- Closes the lowest part of a benchtop machine's back and carries its mains and air connections. It stays on when the cover above comes off.
- Datum: middle of the strip's bottom edge; x across, z up, in mm.
- Frame behind it: threads M3 in the base at x 0, ±80, ±160, z 9, and in two pillars at x ±192, z 40. The pillars fill x 186 to 198 each side.
- Room: 396 between the side covers; the upper cover starts at z 55; 50 free inward between the pillars, above the base, which fills z 0 to 15.
- Snap-in mains inlet for 1.5 sheet: opening 47.5 wide, 27.5 high, centred on x 158, z 32.
- Three M14 hose unions at x −174, −152, −130 and an M12 cable gland at x −108, all at z 26.
- Air regulator, 0.26 kg, standing 50 off: M4 screws at x 27 and 81, z 38.
- Earth wire from the base, with an M4 ring, to a stud on the strip's inside at x 0, z 32.
- Plugs and hoses are pulled by hand. Indoors. 60 a year.

The inlet's snaps settle the thickness: 1.5 mm sheet. Steel DC01, laser-cut, gets every opening in one pass without tooling, and one bend finishes the shape.

The strip is 395.2 wide, which leaves 0.4 a side to the covers, and 54 high, which leaves a 1 mm seam under the upper cover.

Its bottom edge is backed by five screws, but between the pillars the top edge is free, just where the regulator hangs. So the top is folded inward, 14 deep over a length of 250. The fold ends well short of the pillars. A relief slot 2 wide at each end keeps the bend from tearing into the flat sheet.

The unions and the gland get holes 0.3 over their threads. The frame screws get 3.4 and the regulator's 4.5.

A loose wire at the inlet could make the strip live, so it has its own earth wire. The M4 stud for it is bought, and must be welded on inside at x 0, z 32 after bending; the model leaves it out.

The model, in CadQuery:

```python
"""Rear strip. The origin lies 60 under the middle of its bottom edge, in the plane of its outer face; -y points into the machine."""

import math

import cadquery as cq

CLEAR = {3: 3.4, 4: 4.5, 5: 5.5, 6: 6.6, 8: 9}
SIDES = (-1, 1)
WIDTH, SHEET, SEAM = 400, 1.5, 0.4
CONSOLE_X, CONSOLE_PLAY = WIDTH / 2 - SHEET, 0.5  # the console, the hood at the machine's front, slides over the frame with so much play a side, 0.4 once it is coated
INNER_X = CONSOLE_X - CONSOLE_PLAY
BASE_Z = 60
PILLAR_T = 12
PILLAR_X = INNER_X - PILLAR_T / 2
COVER_LOW_Z = 69
STRIP_TOP = 114
STRIP_SCREW_Z = 100
STRIP_BASE_SCREWS = [(80 * k, COVER_LOW_Z) for k in range(-2, 3)]
STRIP_SCREWS = STRIP_BASE_SCREWS + [(s * PILLAR_X, STRIP_SCREW_Z) for s in SIDES]
STRIP_FOLD_W = 250
FOLD_DEEP = 14
FOLD_RELIEF = (2, 6)
COVER_BEND = 2.5
INLET_AT = (158, 92)
INLET_TURN = 90
INLET_CUT = (27.5, 47.5)
GLAND_AT = (-108, 86)
GLAND_D = 12
REGULATOR_AT = (54, 112)
REGULATOR_HOLES = [(-27, -14), (27, -14)]
REGULATOR_SCREWS = [(REGULATOR_AT[0] + x, REGULATOR_AT[1] + z) for x, z in REGULATOR_HOLES]
UNIONS = [(x, 86) for x in (-174, -152, -130)]
UNION_D = 14


def rear_sheet(low, high, wide, folds):
    """A sheet between the side covers; its edges at the heights in `folds` are folded inward."""
    heel = COVER_BEND + SHEET
    mid = math.sqrt(0.5)
    sheet = (
        cq.Workplane("XZ")
        .center(0, (low + high) / 2)
        .rect(2 * (INNER_X - SEAM), high - low)
        .extrude(SHEET)
    )
    for z in folds:
        s = 1 if z == high else -1
        edge = cq.Workplane("XZ", origin=(0, 0, z))
        bend_z = z - s * heel
        fold = (
            cq.Workplane("YZ")
            .moveTo(0, bend_z)
            .threePointArc((-heel + heel * mid, bend_z + s * heel * mid), (-heel, z))
            .lineTo(-FOLD_DEEP, z)
            .lineTo(-FOLD_DEEP, z - s * SHEET)
            .lineTo(-heel, z - s * SHEET)
            .threePointArc(
                (-heel + COVER_BEND * mid, bend_z + s * COVER_BEND * mid),
                (-SHEET, bend_z),
            )
            .close()
            .extrude(wide / 2, both=True)
        )
        sheet = (
            sheet.cut(edge.rect(wide, 2 * heel).extrude(SHEET))
            .cut(
                edge.rarray(wide + FOLD_RELIEF[0], 1, 2, 1)
                .slot2D(2 * FOLD_RELIEF[1], FOLD_RELIEF[0], 90)
                .extrude(SHEET)
            )
            .union(fold)
        )
    return sheet


strip = rear_sheet(BASE_Z, STRIP_TOP, STRIP_FOLD_W, [STRIP_TOP])
for d, points in ((CLEAR[3], STRIP_SCREWS), (CLEAR[4], REGULATOR_SCREWS), (UNION_D + 0.3, UNIONS), (GLAND_D + 0.3, [GLAND_AT])):
    strip = strip.cut(cq.Workplane("XZ").pushPoints(points).circle(d / 2).extrude(SHEET))

inlet = (
    cq.Workplane("XZ", origin=(INLET_AT[0], 0, INLET_AT[1]))
    .transformed(rotate=(0, 0, INLET_TURN))
    .rect(*INLET_CUT)
    .extrude(SHEET)
)

result = strip.cut(inlet)
```
